People lean on the lid of our control box, which is only 1.5 mm sheet steel. Please design a stiffener to go under it. Each lid has two, 400 a year.

They run front to back, centred 70 mm each side of the lid's middle line. A cam lock on that line needs 28 mm free to each side. Measured forward from the rear wall's outer face, the wall's top flange occupies the first 20 mm and the lid's flat ends at 339 mm, where it bends down. The stiffener must stay clear of both. Below the lid 40 mm is free.

Reckon with 300 N from a hand in the middle of one stiffener. It is welded to the lid before powder coating, so the coat has to reach inside.

A hat section suits a thin lid: two flat feet to weld, and a channel that is open at both ends for the coating. It is laser-cut from 1.5 mm DC01, the lid's own thickness, and folded feet first.

Powder alone doesn't coat the inside, though. Under the lid the channel is a tunnel 40 mm wide, 18.5 mm high and 304 mm long, and powder gets about as far in as the opening is wide, so some 220 mm in the middle stay bare. So the welded lid gets a cathodic dip primer, about 20 µm thick, before the powder. It is dipped with the channels aslant, so that they fill and drain through their open ends. The lid's designer is asked to call for the primer on the drawing of the welded lid.

The length is 304 mm. That fits the 319 mm between flange and bend with 15 mm to spare. The hat is 40 mm wide inside and its feet spread to 72 mm in all, so the inner foot stays 34 mm from the middle line and clears the lock.

A depth of 20 mm gives a section modulus of about 970 mm³ without counting the lid. 300 N in the middle of 304 mm makes 23 N m, or 24 MPa. The depth is there for stiffness under the hand more than for strength.

The part in CadQuery (millimetres):

```python
"""Panel stiffener.

The origin is in the middle of the feet's upper side, which lies against the lid: 178 forward of the rear wall's outer face
and 70 to one side of the lid's middle line. x runs across the lid, y front to back, z up.
Once welded to the lid, it gets a cathodic dip primer before the powder, which doesn't reach the middle of the channel.
"""

import cadquery as cq

SHEET = 1.5
RIB_W = 40
RIB_H = 20
RIB_FOOT = 16
PANEL_RIB_L = 304

length = PANEL_RIB_L
w, foot = RIB_W / 2, RIB_W / 2 + RIB_FOOT

upper = [(foot, 0), (w, 0), (w, SHEET - RIB_H), (-w, SHEET - RIB_H), (-w, 0), (-foot, 0)]
lower = [
    (-foot, -SHEET),
    (-w - SHEET, -SHEET),
    (-w - SHEET, -RIB_H),
    (w + SHEET, -RIB_H),
    (w + SHEET, -SHEET),
    (foot, -SHEET),
]


def bends(*heights):
    """Picks the edges along the rib at these heights, without those at the tips of the feet."""
    return lambda e: abs(e.Center().x) < foot - 1 and any(abs(e.Center().z - z) < 0.01 for z in heights)


rib = cq.Workplane("XZ").polyline(upper + lower).close().extrude(length / 2, both=True)

# outsides of the bends, then their insides
rib = rib.edges("|Y").filter(bends(0, -RIB_H)).fillet(2 * SHEET)
rib = rib.edges("|Y").filter(bends(-SHEET, SHEET - RIB_H)).fillet(SHEET)

result = rib
```
